The locker's doors are 15 mm plastic panels without handles. A solenoid latch behind the front sheet holds each one, and I need the catch on the door that the latch's bolt grips.

Take the door's inner face as zero, with depth counted into the locker, and heights from the middle of the slot in the front sheet. The door has a recess 5 mm deep and 15 wide, from 5 below to 31 above, with pilot holes for two 2.9 mm screws at 12 and 22 above. The catch must pass a slot in the front sheet, 20 wide and 8 high. The bolt is upright, 6 × 5 mm (6 in depth), its axis 22 mm deep. A spring pushes it down to 4.5 mm below the slot's middle; it has a sloped nose, and rises, by up to 7 mm, when the closing door pushes the catch against it. In one of the two columns of doors, all this is turned over.

Somebody will pull at a shut door with 100 N. 1,200 a year.

The bolt is upright, so it wants a level tongue with a window, and the door wants an upright foot for two screws. One folded angle gives both. It is 2 mm S235, 12 wide, which passes the slot easily.

The tongue reaches 30 mm behind the door's inner face. Its window is 8 × 7 mm, 1 mm clear of the bolt on each side. In depth it is set so that only 0.5 mm is free when the door is pulled, and a shut door hardly rattles. Beyond the window 4.5 mm of steel remain, and the tip's corners are rounded to 3 mm.

The foot sits in the recess. A 100 N pull bends it at the lower screw: 100 × 12 / 5.7 mm³ = 209 MPa, under the yield of 235.

Laser cutting makes outline, window and holes in one go. Tumbling smooths the edges that hands may touch, and zinc protects them.

CAD program (CadQuery, mm):

```python
"""Striker.

x points out of the locker and starts at the door's hinge axis, so the door's inner face is at x = -7.5; z is up from the slot's middle."""

import cadquery as cq

STEEL_T = 2
LOCKER_FACE = 235
DOOR_T = 15
HINGE_X = LOCKER_FACE - DOOR_T / 2
BOLT_X = 198
STRIKER_SEAT, STRIKER_SCREWS = -2.5, (12, 22)
CLEAR = {3: 3.4, 4: 4.5, 5: 5.5, 6: 6.6, 8: 9}  # ISO 273 medium

tip = BOLT_X - HINGE_X - 8
striker = (
    cq.Workplane("XZ")
    .moveTo(tip, -1)
    .lineTo(STRIKER_SEAT - 2 * STEEL_T, -1)
    .tangentArcPoint((2 * STEEL_T, 2 * STEEL_T))
    .lineTo(STRIKER_SEAT, 28)
    .lineTo(STRIKER_SEAT - STEEL_T, 28)
    .lineTo(STRIKER_SEAT - STEEL_T, -1 + 2 * STEEL_T)
    .tangentArcPoint((-STEEL_T, -STEEL_T))
    .lineTo(tip, -1 + STEEL_T)
    .close()
    .extrude(6, both=True)
    .edges("<X and |Z")
    .fillet(3)
)

pocket = (
    cq.Workplane("XY", origin=(BOLT_X - HINGE_X + 0.5, 0, 0))
    .box(8, 7, STEEL_T)
    .edges("|Z")
    .fillet(0.8)
)

holes = (
    cq.Workplane("YZ", origin=(STRIKER_SEAT - STEEL_T, 0, 0))
    .pushPoints([(0, z) for z in STRIKER_SCREWS])
    .circle(CLEAR[3] / 2)
    .extrude(STEEL_T)
)

result = striker.cut(pocket).cut(holes)
```
